- Carries 14 head suspensions between seven disks and swings them 35° about a pivot; the coil drives it with 70 N·mm.
- Datum: pivot axis, and the first disk's middle plane; heights run toward the base.
- Disks: 0.8 thick, pitch 2.4, edges 10.2 from the axis.
- Suspensions: seats 0.5 from each disk face, collars 2.03 across and 0.2 high, 37 from the axis.
- Two bearings, 11 outside: heights −0.8 to 4.2 and 6.8 to 11.8. The second needs an exact end stop.
- A fixed boss, up to 8.5 across, enters from the base side to height 12.6.
- Behind the pivot: a plastic coil frame with a 6 high root centred at 7.2; the coil starts 11.8 from the axis.
- Beside the pivot: an amplifier strip 5 wide, on a flat 8.6 from the axis.
- Room: heights −2.1 to 16.3.
- Low inertia, good balance; 3,000,000 a year.

The disks settle the arms. A gap of 1.6 between disks, less two seats of 0.5, leaves arms 0.6 thick, so seven slots of 1.8 make eight arms. Such thin arms can't be cast, so a solid block of aluminium A380 is die-cast and then slit. The slots start 8.5 from the axis, 1.7 clear of the disks' edges.

The arms taper toward a 2.5 radius round each 2.0 swaging hole. Two cored holes, 6 and 4 mm at the parting line, take out weight and so inertia.

The bore is 11.02 for the glued bearings and ends in a shoulder at height 11.8, which sets every head's height in one cut. Beyond it a 9.8 hole clears the fixed boss.

At the back a dovetail holds the coil frame. A saw groove 1.8 high and 1.0 deep across it keys the frame against sliding along the axis. A rib opposite the amplifier's flat evens the weight sideways.

The model, in CadQuery:

```python
"""Comb. The pivot axis is z, and the arms point along +x.

z = 0 is the end face away from the base, at the brief's height -1.5; z runs toward the base.
The levels named PACK_... and ..._Z count from the drive's cover instead: the brief's height plus 3.6.
"""

from math import asin, cos, degrees, radians, sin
import cadquery as cq


def polar(radius, angle, centre=(0, 0)):
    return centre[0] + radius * cos(radians(angle)), centre[1] + radius * sin(radians(angle))


STOCK = 0.4
DISKS = 7
DISK_T = 0.8
DISK_PITCH = 2.4
PACK_Z = 3.2
DISK_Z = [PACK_Z + i * DISK_PITCH for i in range(DISKS)]
PACK_END = DISK_Z[-1] + DISK_T
PACK_MID = (PACK_Z + PACK_END) / 2
SEAT_GLUE = 0.02
HEAD_R, SWAGE_R, SWAGE_D, ARM_T, ARM_TIP_R = 51, 37, 2, 0.6, 2.5
SLOT_W = DISK_PITCH - ARM_T
COMB_Z, COMB_H = PACK_Z + DISK_T / 2 - SLOT_W / 2 - ARM_T, DISKS * DISK_PITCH + ARM_T
COMB_R, SLOT_ROOT_R, SLOT_ANGLE, CHIP_X, CHIP_FACE, ARM_HOLES = 8, 8.5, 63, -2, 8.6, [(14, 6), (23, 4)]
DOVETAIL, BALANCE_RIB = [(-6, 1.5), (-10.5, 3.2), (-10.5, -3.2), (-6, -1.5)], (2.8, polar(8.3, -120))
BEARING_D = 11
BEARING_W = 5
BEARING_Z = (2.8, 10.4)
SHOULDER_D = 9.8
SHOULDER_Z = BEARING_Z[1] + BEARING_W
COIL_T = 2.2
GROOVE_X = DOVETAIL[1][0] + 1
COIL_Z = PACK_MID - COIL_T / 2
COMB_PARTING, COMB_FOOT = COIL_Z - COMB_Z, 6


def rounded(points, radius):
    return cq.Sketch().polygon([*points, points[0]]).vertices().fillet(radius).reset()


def between(x0, x1, y0, y1, radius=0.2):
    corners = [(x0, y0), (x1, y0), (x1, y1), (x0, y1)]
    return rounded(corners, radius)


def circle(radius, at=(0, 0)):
    return cq.Sketch().push([at]).circle(radius).reset()


def both_ways(outline, draft):
    """An outline of the comb's casting, drafted from its parting."""
    origin = (0, 0, COMB_PARTING)
    upper = (
        cq.Workplane("XY", origin=origin)
        .placeSketch(outline)
        .extrude(COMB_H + COMB_FOOT - COMB_PARTING, taper=draft)
    )
    lower = (
        cq.Workplane("XY", origin=origin)
        .placeSketch(outline)
        .extrude(COMB_PARTING + STOCK, taper=draft)
        .mirror("XY", origin)
    )
    return upper.union(lower)


def comb_block():
    lean = degrees(asin((COMB_R - ARM_TIP_R) / SWAGE_R))
    root_low, root_high = polar(COMB_R, lean - 90), polar(COMB_R, 90 - lean)
    tip_low, tip_high = [polar(ARM_TIP_R, a, (SWAGE_R, 0)) for a in (lean - 90, 90 - lean)]
    arm = (
        cq.Sketch()
        .segment(root_low, tip_low)
        .arc(tip_low, (SWAGE_R + ARM_TIP_R, 0), tip_high)
        .segment(tip_high, root_high)
        .arc(root_high, (-COMB_R, 0), root_low)
        .assemble()
    )
    block = both_ways(arm, 1.2)
    for outline in (
        rounded(DOVETAIL, 0.6),
        circle(*BALANCE_RIB),
        between(CHIP_X - 3, CHIP_X + 3, 0, CHIP_FACE + STOCK + 0.2, 0.6),
    ):
        block = block.union(both_ways(outline, 1.2))
    return block


def comb_casting():
    """The comb as it leaves the die, with a foot to hold it by."""
    casting = comb_block()
    for x, d in [(0, SHOULDER_D - 1.6), *ARM_HOLES]:
        casting = casting.cut(both_ways(circle(d / 2, (x, 0)), -2.5))
    return casting


def comb_faces():
    """The room within the comb's milled ends and chip face."""
    return (
        cq.Workplane("XY")
        .box(2 * HEAD_R, HEAD_R + CHIP_FACE, COMB_H, centered=(True, False, False))
        .translate((0, -HEAD_R, 0))
    )


def dovetail_groove():
    """A saw cut across the dovetail's back, which the coil holder fills."""
    return (
        cq.Workplane("XY")
        .box(GROOVE_X + HEAD_R, 2 * COMB_R, SLOT_W, centered=(False, True, True))
        .translate((-HEAD_R, 0, COMB_H / 2))
    )


comb = comb_casting().intersect(comb_faces())
for x, d in ((0, SHOULDER_D), (SWAGE_R, SWAGE_D)):
    comb = comb.cut(cq.Workplane("XY", origin=(x, 0, -1)).circle(d / 2).extrude(COMB_H + 2))
comb = comb.cut(cq.Workplane("XY").circle((BEARING_D + SEAT_GLUE) / 2).extrude(SHOULDER_Z - COMB_Z))

for i in range(DISKS):
    slot = (
        cq.Workplane("XY", origin=(0, 0, ARM_T + i * DISK_PITCH))
        .moveTo(*polar(HEAD_R, -SLOT_ANGLE))
        .threePointArc((HEAD_R, 0), polar(HEAD_R, SLOT_ANGLE))
        .lineTo(*polar(SLOT_ROOT_R, SLOT_ANGLE))
        .threePointArc((SLOT_ROOT_R, 0), polar(SLOT_ROOT_R, -SLOT_ANGLE))
        .close()
        .extrude(SLOT_W)
    )
    comb = comb.cut(slot)

result = comb.cut(dovetail_groove())
```
